- Spacer inside a hollow rail. It takes the clamping force of a bolt that holds a rubber mount.
- The rail is 304 tube, 25 mm high with 2 mm walls. It gets a hole to suit the spacer, centred 9 mm from the rail's side face; beyond that face there is free room.
- Above the rail: a 6 mm plastic tray, then the mount, 30 mm across.
- Below: a washer of 8.4 x 21 x 4 under the head of the M8 bolt.
- The bolt must be able to shift 2.5 mm in every direction, so that the unit on the mounts can be centred in its cover.
- Load: the bolt's clamping force, plus up to 1,700 N from the mount.
- Four per machine, 800 a year.

Without a spacer, the M8 bolt would pull the rail's two 2 mm walls together across 21 mm of empty space. A solid path between washer and tray prevents that.

The sleeve is a piece of 304 tube, 20 x 3.5, sawn to 25 mm, the height of the rail. Being of the rail's material, it can be welded in.

- Bore 13 mm: 8 mm of bolt and 2.5 mm of play all round.
- Outside 20 mm: the 21 mm washer just covers it. With the bolt pushed fully to one side, the washer still overlaps the far edge of the bore by more than 1 mm.

The ring has (20² − 13²) × π/4 = 181 mm², so the mount's 1,700 N add only 9 MPa to the bolt's clamping stress. The outside passes the rail's side face by 1 mm, where there is room.

The part in build123d (millimetres):

```python
"""Rail sleeve."""

from build123d import *

TUBE_H = 25
RAIL_SLEEVE = (20, 3.5)


def outline(points, plane=Plane.XY):
    """A closed sketch through corners (u, v) or (u, v, radius)."""
    points = list(points)
    if sum(a[0] * b[1] - a[1] * b[0] for a, b in zip(points, points[1:] + points[:1])) < 0:
        points.reverse()
    with BuildSketch(plane) as sketch:
        Polygon(*[p[:2] for p in points], align=None)
        for p in points:
            if len(p) == 3:
                fillet(sketch.vertices().sort_by_distance((p[0], p[1], 0))[0], p[2])
    return sketch.sketch


def steps(*rows, bore=0):
    """Half section of a turned piece from rows (diameter, from z, to z), rising in z."""
    rim = [p for d, z0, z1 in rows for p in ((d / 2, z0), (d / 2, z1))]
    return outline([(bore / 2, rows[0][1]), *rim, (bore / 2, rows[-1][2])], Plane.XZ)


SLEEVE_BORE = RAIL_SLEEVE[0] - 2 * RAIL_SLEEVE[1]

with BuildPart() as p:
    revolve(steps((RAIL_SLEEVE[0], 0, TUBE_H), bore=SLEEVE_BORE), Axis.Z)

result = p.part
```
